In a load port's door, a sliding yoke swings a lever that turns a latch key. The yoke pushes on a small ball-bearing roller, and this part carries the roller on the lever. Distances are from the lever's face on the roller's side.

- Lever: 6 mm thick, with a reamed through hole of 4.98 mm. Nothing may stand out of its far face.
- Roller: bore 6 mm, outside 12 mm, 4 mm wide, to sit 1 to 5 mm off the lever. Its inner ring is 8 mm across, and its outer ring begins at 8.4 mm and must turn freely.
- The roller runs in a yoke slot 12.1 mm wide, and the part must pass through that slot.
- Load: with one latch stuck, the yoke's whole 196 N acts across the middle of the roller.
- The roller may not come off in service, as the door is closed by a cover.
- 800 pieces a year.

This is a stepped pin, turned from 303 stainless.

- **Spigot:** 5 mm across for a hole of 4.98, so it is pressed in. It is 6 mm long and ends flush with the lever's far face.
- **Roller seat:** 5.98 mm across and 5 mm long. Retaining compound holds the roller on 4 mm of it, against the head, and the last millimetre leaves the outer ring clear of the lever. The step down to the spigot stops the pressing at the right depth.
- **Head:** 8 mm across and 1 mm thick. It holds the inner ring, and stays clear of the outer one, which begins at 8.4.

The load acts 3 mm off the lever's face. There 196 × 3 = 590 N·mm bends the 5 mm spigot, whose section modulus is 12.3 mm³. That gives 48 MPa, far below the 240 MPa or so at which 303 yields, so the pin needs no hardening.

Spigot and seat are turned in one chucking to keep the roller true to the lever's hole.

The part in CadQuery (millimetres):

```python
"""Lever pin. Pressed into its lever up to the shoulder; its head keeps the roller on.

z runs from the head's inner face, where the roller rests, toward the lever, whose face on the roller's side is at z = 5.
"""

import cadquery as cq

SLIP = 0.02
YOKE_T = 4
LEVER_PIN = 5
ROLLER_BORE = 6
ROLLER_RACE = (8, 8.4)
LEVER_T = 6


def turned(points):
    """(diameter, z) round the z axis."""
    return (
        cq.Workplane("XZ")
        .polyline([(d / 2, z) for d, z in points])
        .close()
        .revolve(360, (0, 0), (0, 1))
    )


head, seat, shoulder, tip = ROLLER_RACE[0], ROLLER_BORE - SLIP, YOKE_T + 1, YOKE_T + 1 + LEVER_T
pin = turned([(0, -1), (head, -1), (head, 0), (seat, 0), (seat, shoulder), (LEVER_PIN, shoulder), (LEVER_PIN, tip - 0.5), (LEVER_PIN - 0.6, tip), (0, tip)])

result = pin
```
